Between a servo motor's cast rear bracket and its plastic encoder cover, this part keeps out dust and water jets (IP65) at about 100 °C. The cover's rim is 59.7 mm square outside and about 2 mm wide, with its corners cut back to 5.2 mm round points at radius 35 mm on the diagonals. Four screw bosses of 3.2 mm radius stand into it at radius 31.5 mm, at 59° and every 90° on. A 4.2 mm ring on each boss passes through the joint and stops the faces 0.8 mm apart, so the screws cannot crush what lies between. The cover is fitted with its open side to the motor, and nothing may fall out on the way. Yearly need: 20,000.

The rings fix the closed joint at 0.8 mm, so a flat sheet of that thickness would seal with no pressure. I mould the gasket in NBR, 0.8 mm thick, with a bead on one face that stands 0.2 mm higher. Closing the cover presses the bead flat, a squeeze of 20% on its 1.0 mm.

The bead is 0.7 mm wide and follows the inner edge, 0.1 mm in from it. It therefore passes inside the screw holes, and water that creeps along a screw stays outside the seal. At the bosses 1.15 mm of rubber lies between hole and inner edge, which leaves 0.35 mm beside the bead.

The four holes are 4.1 mm, 0.1 mm tight on the rings. The gasket so hangs on the cover by itself during assembly. Its outer edge stays 0.05 mm inside the rim.

The model, in CadQuery:

```python
"""Cover gasket."""

from math import cos, radians, sin, sqrt
import cadquery as cq

SIDE = 60
MOUNT_R = 35
RELIEF_R, ARM_R = 5, 1  # corner reliefs, concentric with the mounting holes; edges of the four faces
TIE_R = 31.5
TIE_ANGLE = 31
GASKET_T, BEAD_H, BEAD_W, BEAD_INSET = 0.8, 0.2, 0.7, 0.1  # the screws press the bead flat
COVER_STOP_D = 4.2
GASKET_GRIP = 0.1
COVER_SIDE = 59.7
COVER_WALL = 2
COVER_BOSS_R = 3.2
COVER_CORNER_R = 1.5


def polar(r, angle):
    return r * cos(radians(angle)), r * sin(radians(angle))


def body(height, side, relief):
    """The square with its four corners cut back for the mounting bolts."""
    arm = MOUNT_R / sqrt(2) - relief
    reliefs = (
        cq.Workplane("XY")
        .rarray(2 * arm + SIDE, 2 * arm + SIDE, 2, 2)
        .rect(SIDE, SIDE)
        .extrude(height)
        .edges("|Z")
        .fillet(relief)
    )
    return (
        cq.Workplane("XY")
        .rect(side, side)
        .extrude(height)
        .cut(reliefs)
        .edges("|Z")
        .filter(lambda e: max(abs(e.Center().x), abs(e.Center().y)) > side / 2 - 0.01)
        .fillet(ARM_R)
    )


def corner_notches(height, corner, radius):
    """Four recesses, one in an edge of each face, that reach in to the point corner."""
    x, y = (v + SIDE / 6 for v in corner)
    return (
        cq.Workplane("XY")
        .pushPoints([(x, y), (-y, x), (-x, -y), (y, -x)])
        .rect(SIDE / 3, SIDE / 3)
        .extrude(height)
        .edges("|Z")
        .fillet(radius)
    )


def cover_room(height, margin=0):
    """The inside of the cover near the rim, with all corners rounded, where it passes the screw bosses."""
    x, y = (v - COVER_BOSS_R for v in polar(TIE_R, TIE_ANGLE))
    room = (
        body(height, COVER_SIDE - 2 * COVER_WALL, RELIEF_R + COVER_WALL)
        .cut(corner_notches(height, (y, x), COVER_BOSS_R))
        .faces("<Z")
        .wires()
        .toPending()
        .offset2D(-COVER_CORNER_R)
        .offset2D(COVER_CORNER_R)
    )
    if margin:
        room = room.offset2D(margin)
    return room.extrude(height, combine=False)


def make_cover_gasket():
    gasket = (
        body(GASKET_T, COVER_SIDE - 0.1, RELIEF_R + 0.25)
        .cut(cover_room(GASKET_T))
        .polarArray(TIE_R, 90 - TIE_ANGLE, 360, 4)
        .circle((COVER_STOP_D - GASKET_GRIP) / 2)
        .cutThruAll()
    )
    bead_top = GASKET_T + BEAD_H
    bead = cover_room(bead_top, BEAD_INSET + BEAD_W).cut(cover_room(bead_top, BEAD_INSET))
    return gasket.union(bead)


result = make_cover_gasket()
```
